We wind our own quadcopter motors and need the sheet for their stator. Twenty sheets make a 7 mm stack, bonded on a 13 mm tube. Around it turn 14 magnets whose inner faces run at radius 14.2 mm.

Windings: twelve coils, each of six turns of two strands, 0.65 mm over the enamel. Before winding, the slots get a 0.15 mm insulating coat. The strands are laid in from outside, one at a time.

Each tooth has to carry about 3.8 T mm of flux (field times width), by estimate. At full throttle the field alternates at 2.45 kHz. The thinnest sheet we can buy is 0.35 mm.

With four motors in a craft and 3,000 craft, that comes to 240,000 sheets a year.

Twelve coils mean twelve teeth, and 240,000 sheets a year mean a stamping die. The steel is M270-35A at 0.35 mm. That is thick for 2.45 kHz, so iron heating has to be measured on the first motors.

The outside is 28 mm, which leaves a 0.2 mm air gap to the magnets. The bore is 13.04 mm, with 0.04 mm for the bond.

Tooth width is a bargain between iron and copper. At 2 mm the tooth runs at 3.8 / 2 = 1.9 T, close to saturation, but a wider one would take room from the coils. The yoke behind the slots is 1.37 mm and carries half a tooth's flux, so it sees about 1.4 T.

The slot mouths are 1.6 mm. After coating, 1.3 mm is left, twice the width of a strand. Slot corners have a 0.25 mm radius, which spares the punch and the coat.

The part in build123d (millimetres):

```python
"""Lamination."""

from math import radians, sin, tan
from build123d import *

TUBE_D = 13
STATOR_D = 28
LAMINATION_T = 0.35
SLOTS = 12
GLUE_GAP = 0.04
TOOTH, TOOTH_W, SLOT_MOUTH, SLOT_R = (7.9, 12.9), 2, 1.6, 0.25


def outline(corners, radius=0):
    """A face through corners (x, y) or (x, y, radius)."""
    points, bends = [Vector(corner[:2]) for corner in corners], []
    for k, (corner, at) in enumerate(zip(corners, points)):
        r = corner[2] if len(corner) > 2 else radius
        back, on = (points[k - 1] - at).normalized(), (points[(k + 1) % len(points)] - at).normalized()
        half = radians(back.get_angle(on)) / 2
        bends.append((at + back * (r / tan(half)), at + (back + on).normalized() * (r / sin(half) - r), at + on * (r / tan(half))) if r else (at, at))
    edges = [Edge.make_three_point_arc(*bend) for bend in bends if len(bend) == 3]
    edges += [Edge.make_line(a[-1], b[0]) for a, b in zip(bends, bends[1:] + bends[:1])]
    face = Face(Wire(edges))
    return face if face.normal_at().Z > 0 else -face


def both_edges(half):
    """Corners on the +y side, completed by their mirror images."""
    return half + [(x, -y, *rest) for x, y, *rest in reversed(half) if y]


def stator_slot(k):
    """Corners of the slot between tooth k and the next, out through its mouth."""
    half = 180 / SLOTS
    root, neck = [Vector(along, -TOOTH_W / 2).rotate(Axis.Z, half) for along in TOOTH]
    tip = neck + Vector(tan(radians(half)), -1) * (neck.Y - SLOT_MOUTH / 2)
    corners = both_edges([(root.X, root.Y, SLOT_R), (neck.X, neck.Y, SLOT_R), (tip.X, tip.Y, SLOT_R), (STATOR_D / 2 + 0.3, SLOT_MOUTH / 2, SLOT_R)])
    return [(*tuple(Vector(x, y).rotate(Axis.Z, (2 * k + 1) * half))[:2], r) for x, y, r in corners]


with BuildPart() as lamination:
    with BuildSketch():
        Circle(STATOR_D / 2)
        Circle((TUBE_D + GLUE_GAP) / 2, mode=Mode.SUBTRACT)
        add([outline(stator_slot(k)) for k in range(SLOTS)], mode=Mode.SUBTRACT)
    extrude(amount=LAMINATION_T)

result = lamination.part
```
